Design the lever by which a pushrod turns a drone's elevon.

Everything is measured from the elevon's hinge axis, with the elevon at neutral. Its skin is a 7.8 mm radius about that axis, running into a flat upper flank that falls aft at 6.6°. The flat begins about 1 mm aft of the axis and is over 50 mm long. The pushrod arrives from ahead and ends in a fork with a 2.6 mm gap and a 1.6 mm pin. The pin has to sit 26 mm straight above the axis, so that throw is equal up and down.

The elevon swings 20° each way. The rod pushes or pulls with up to 65 N if the servo stalls. The lever stands in the open air, in sun and dust, and hirers will catch it with their sleeves. 300 a year.

The pin must stand above the axis, but the flat to bond to lies behind it. So the horn leans forward: a foot on the flank, and a web that rises ahead to the eye, 3 mm in front of the foot's datum and 18 mm above it.

It is printed in ASA, which stands the sun, with the foot on the bed. The foot is 26 x 16 x 1.6 mm and gives about 400 mm² for glue. At the eye the web is 2.4 mm thick, which leaves 0.1 mm each side in the fork. Its lower part is 6 mm thick up to 6 mm above the foot's underside, and tapers from there to 2.4 mm at 12 mm.

Load runs across the printed layers, so I make the web wide at its root, nearly 20 mm. The worst case is the elevon 20° down, when the rod meets the foot at about 23°. Its line then passes 20.4 mm from the middle of the root, where 65 N x 20.4 mm / 381 mm³ gives 3.5 MPa, and 7.5 mm from the middle of the web where the taper ends. There 65 N x 7.5 mm / 57 mm³ gives 8.6 MPa, against some 25 MPa for printed ASA across its layers. The pin presses on the eye with 65 / (1.6 x 2.4) = 17 MPa. The hole is drilled to 1.7 mm after printing.

The thick lower part is there for a caught sleeve. Sideways a web of 2.4 mm all the way down is too weak: 30 N at the eye x 16.4 mm / 18.8 mm³ gives 26 MPa at the root, which snaps it, and the drone loses an elevon. With 6 mm the same tug gives 30 N x 16.4 mm / 117 mm³ = 4 MPa at the root, and 30 N x 6 mm / 11.5 mm³ = 16 MPa where the taper ends. I taper the web because a square step would cut a notch along a layer just there.

CAD program (FreeCAD, mm):

```python
"""Horn. The origin lies on the elevon's upper flank where the flat begins, 7.85 mm from the hinge axis; x runs aft down the flank, and z stands square to it."""

import math
import FreeCAD as App
import Part
from FreeCAD import Vector

SKIN = 0.6
ELEVON_AFT = 58
ELEVON_R = 7.8
ELEVON_TAIL_R = 1.2
HORN = 26
LINK_T = 2.4
CLEVIS_PIN = 1.6

RIGHT = Vector(0, 1, 0)
FLANK = math.degrees(math.asin((ELEVON_R - ELEVON_TAIL_R) / (ELEVON_AFT + SKIN - ELEVON_TAIL_R)))


def prism(points, way):
    return Part.Face(Part.makePolygon(points + points[:1])).extrude(way)


HORN_EYE = App.Rotation(RIGHT, -FLANK).multVec(Vector(0, 0, HORN)) - Vector(0, 0, ELEVON_R + 0.05)
HORN_HOLE = CLEVIS_PIN + 0.1

foot = Part.makeBox(26, 16, 1.6, Vector(1, -8, 0))
foot = foot.makeFillet(3, [e for e in foot.Edges if e.BoundBox.ZLength > 1])

# thick at the foot, for a caught sleeve
web = prism([
    Vector(1, -3, 1),
    Vector(21, -3, 1),
    Vector(HORN_EYE.x + 3, -3, HORN_EYE.z + 1),
    Vector(HORN_EYE.x - 3, -3, HORN_EYE.z - 1),
], Vector(0, 6, 0))
boss = Part.makeCylinder(3.4, 6, Vector(HORN_EYE.x, -3, HORN_EYE.z), RIGHT)
horn = foot.multiFuse([web, boss]).removeSplitter()

for side in (-1, 1):
    # tapers the web to suit the fork
    horn = horn.cut(prism([
        Vector(-30, side * LINK_T / 2, 12),
        Vector(-30, side * 3.9, 3),
        Vector(-30, side * 3.9, 25),
        Vector(-30, side * LINK_T / 2, 25),
    ], Vector(60, 0, 0)))

horn = horn.cut(Part.makeCylinder(HORN_HOLE / 2, 10, Vector(HORN_EYE.x, -5, HORN_EYE.z), RIGHT))

result = horn.removeSplitter()
Part.show(result)
```
